A strap takes each pole's current from the overload heater of a 200 A breaker to the outgoing terminal lug.

Lengths run from the lug's clamping screw toward the heater, heights from the breaker's back.

- 200 A continuously.
- Lug: from −12 to +10 mm, its window 18 mm wide with a floor at 12 mm. The outgoing conductor is clamped onto the strap with 8.8 kN. An M3 screw from below, 4 mm beside the middle, holds lug and strap together.
- Heater: its back face stands at 20 mm; the joint lies between 43 and 48 mm high.
- A magnet's web, 2.5 mm thick, stands 0.5 mm behind the heater from 13 to 35.5 mm high. The strap must pass behind this web.
- A 4 mm metal stay, joined to the heater, crosses at 20.5 mm high without touching the strap.
- The case slot is 20.5 mm wide.
- 60,000 a year.

Between lug and heater the current has to go round the magnet. If it returned inside the magnet's channel, it would cancel the heater's field. The strap therefore runs flat out of the lug, rises behind the web, and only above it steps 3 mm forward to meet the heater.

It is copper, 20 × 3 mm: 60 mm² and 3.3 A/mm². In the lug it narrows to 17.6 mm to enter the 18 mm window.

The stay passes through a hole of 4.8 mm, with 0.4 mm of air all round. Contact there would let current bypass the heater. Beside this hole 45.6 mm² remain, or 4.4 A/mm². The hole ends less than 1 mm from the bend, which would pull a pierced hole oval, so it is drilled afterwards.

The M3 thread is tapped straight into the 3 mm copper, six turns deep. Blank and bends are press work. Silver plating keeps the clamped joint's resistance low.

The model, in CadQuery:

```python
"""Load strap. y runs from the breaker's middle, and the lug's clamping screw stands at y = -71, with the heater toward +y.
z is the height from the breaker's back. LUG_BACK and LUG_MOUTH count from the screw, away from the heater."""

from math import atan2, cos, degrees, radians, sin
import cadquery as cq

SIDES = (-1, 1)
LUG_Y = 71
LUG_FLOOR = 7.5
LUG_BACK = -10
LUG_MOUTH = 12
LUG_SEAT = 4.5
LUG_FIX_X = 4  # the tip of the screw that holds lug and strap lies beside the conductor
BAR_T, BAR_R, STRAP_W, TONGUE_W, STRAP_TAP = 3, 2.4, 20, 17.6, 3
STRAP_SEAT = LUG_SEAT + LUG_FLOOR
STRAP_TOP = STRAP_SEAT + BAR_T
TONGUE_ROOT, TONGUE_PILOT = 0.5 - LUG_BACK - LUG_Y, (0, -LUG_Y - 5.5)
RISER_Y = -55.5
HEATER_Y = -51
HEATER_ZS = (4.5, 48)
LOAD_STRAP_PATH = [(-LUG_Y - LUG_MOUTH, STRAP_SEAT + BAR_T / 2), (RISER_Y, STRAP_SEAT + BAR_T / 2), (RISER_Y, 37),
                   (HEATER_Y - BAR_T / 2, 42.2), (HEATER_Y - BAR_T / 2, HEATER_ZS[1])]
STAY_Z = 20.5
STAY_HOLE_D = 4.8


def turned(point, angle, about=(0, 0)):
    """A point given from a pivot, turned by an angle, and counted from the pivot's origin."""
    c, s = cos(radians(angle)), sin(radians(angle))
    return (about[0] + point[0] * c - point[1] * s, about[1] + point[0] * s + point[1] * c)


def heading(start, end):
    return degrees(atan2(end[1] - start[1], end[0] - start[0]))


def bent(path, thickness, radius, width):
    """A strip whose middle follows a path in the YZ plane, bent to one inside radius."""
    ways = [heading(a, b) for a, b in zip(path, path[1:])]
    edges = {-1: [], 1: []}
    bends = []
    for point, before, after in zip(path, ways[:1] + ways, ways + ways[-1:]):
        bend = (after - before + 180) % 360 - 180
        for side, edge in edges.items():
            corner = turned((0, side * thickness / 2 / cos(radians(bend / 2))), before + bend / 2, point)
            edge.append(corner)
            if bend:
                bends.append((corner, radius + thickness * (side * bend < 0)))

    strip = cq.Workplane("YZ").polyline(edges[-1] + edges[1][::-1]).close().extrude(width / 2, both=True)
    for (y, z), r in bends:
        strip = strip.edges("|X").edges(cq.selectors.NearestToPointSelector((0, y, z))).fillet(r)
    return strip


strap = bent(LOAD_STRAP_PATH, BAR_T, BAR_R, STRAP_W)

# the tongue is narrower than the strap
strap = strap.cut(
    cq.Workplane("XY")
    .pushPoints([(s * (TONGUE_W + STRAP_W) / 2, TONGUE_ROOT - LUG_Y / 2) for s in SIDES])
    .rect(STRAP_W, LUG_Y)
    .extrude(STRAP_TOP)
)

# tapped hole and pilot hole in the tongue
strap = strap.cut(
    cq.Workplane("XY")
    .pushPoints([(-LUG_FIX_X, -LUG_Y), TONGUE_PILOT])
    .circle(STRAP_TAP / 2)
    .extrude(STRAP_TOP)
)

# stay hole through the riser
strap = strap.cut(
    cq.Workplane("XZ", origin=(0, RISER_Y, STAY_Z))
    .circle(STAY_HOLE_D / 2)
    .extrude(BAR_T, both=True)
)

result = strap
```
